- Holds the lower ends of two guide posts, on which a robot's sprung drive wheel moves up and down.
- It hangs under a steel plate whose underside is 86 mm above the floor. Datum: that underside, midway between the posts.
- Posts: 12 mm across, at x = ±48, y = 0. Their feet stand 45.5 mm below the plate, and each has an M6 thread in its end.
- Four M6 bolts come down through the plate at (±104, ±10). Nobody can hold a nut below once the wheel is in.
- A sliding block, 154 mm long and 40 mm wide, moves between plate and post feet.
- A brake stands 21 mm to one side of the posts' plane.
- At least 30 mm must stay free over the floor.
- Load at the post feet together: 230 N along x, 220 N along y.
- Hands reach in here to free the brake. Needed: 2,000 a year.

A strap folded into a hat section does the whole job: two flanges on the plate, two legs and a crown for the posts. It is cut from 3 mm S235 by laser and takes four bends, which suits 2,000 a year without a press tool.

The legs stand 164 mm apart inside, so the 154 mm block has 5 mm at each end. The strap is 40 mm wide, which leaves 1 mm to the brake. The crown's underside is 48.5 mm below the plate, so 37.5 mm remain over the floor, and 34 mm under the screws' heads.

Along x each leg takes 115 N at 45.5 mm. Even across the two bolt holes, where only 22.6 mm of width is left, that is 5,230 / 34 = 154 MPa, under the steel's 235 MPa.

The flange holes are 8.7 mm and take pressed-in M6 clinch nuts, so the bolts are tightened from above alone. The crown has two 6.6 mm holes for the posts' screws. Tumbling takes off the sharp edges before powder coating.

The model, in FreeCAD:

```python
"""Cradle. Origin on the plate's underside, midway between the posts; drawn upside down, so z points to the floor."""

import math
import FreeCAD as App
import Part
from FreeCAD import Vector

CLEAR = {3: 3.4, 4: 4.5, 5: 5.5, 6: 6.6, 8: 9, 10: 10.5}  # clearance holes


def corners(dx, dy, x=0, y=0):
    return [(x + i * dx, y + j * dy) for i in (-1, 1) for j in (-1, 1)]


PLATE_Z = 86
WHEEL_D = 165
AXLE_Z = WHEEL_D / 2
MODULE_W = 40
TRAVEL = 15
GUIDE_X = 48
GUIDE_M = 6
CARRIER_LOW = 22
STOP_T = 5
HAT_T, HAT_R, HAT_X, HAT_FLANGE, HAT_BOLTS, CLINCH_HOLE = 3, 6, 82, 116, corners(104, 10), 8.7
GUIDE_Z = AXLE_Z - CARRIER_LOW - TRAVEL - STOP_T
CRADLE_RISE = PLATE_Z - GUIDE_Z


def outline(points, y=0):
    """A face across y through the corners (x, z); a third number rounds that corner."""
    places = [Vector(p[0], y, p[1]) for p in points]
    bends = []
    for i, (u, v, *radius) in enumerate(points):
        corner = places[i]
        if not radius:
            bends.append((corner,))
            continue
        back = (places[i - 1] - corner).normalize()
        ahead = (places[(i + 1) % len(places)] - corner).normalize()
        half_angle = back.getAngle(ahead) / 2
        reach = radius[0] / math.tan(half_angle)
        depth = radius[0] / math.sin(half_angle) - radius[0]
        middle = corner + (back + ahead).normalize() * depth
        bends.append((corner + back * reach, middle, corner + ahead * reach))

    edges = []
    for i, bend in enumerate(bends):
        edges.append(Part.LineSegment(bends[i - 1][-1], bend[0]).toShape())
        if len(bend) == 3:
            edges.append(Part.Arc(*bend).toShape())
    return Part.Face(Part.Wire(edges))


def mirrored(half):
    """The whole of a symmetric outline from its half at x >= 0."""
    return [*half, *[(-p[0], *p[1:]) for p in reversed(half) if p[0]]]


def drilled(places, d, z0, z1):
    return [Part.makeCylinder(d / 2, z1 - z0, Vector(x, y, z0)) for x, y in places]


rise = CRADLE_RISE
bolt_hole = CLINCH_HOLE

inner, outer = HAT_R, HAT_R + HAT_T
under = [(HAT_X, rise, inner), (HAT_X, 0, outer), (HAT_FLANGE, 0)]
over = [(HAT_FLANGE, HAT_T), (HAT_X + HAT_T, HAT_T, inner), (HAT_X + HAT_T, rise + HAT_T, outer)]
strap = outline(mirrored(under + over), -MODULE_W / 2).extrude(Vector(0, MODULE_W, 0))
strap = strap.cut(drilled(HAT_BOLTS, bolt_hole, 0, HAT_T))
strap = strap.cut(drilled([(-GUIDE_X, 0), (GUIDE_X, 0)], CLEAR[GUIDE_M], rise, rise + HAT_T))

result = strap
Part.show(result)
```
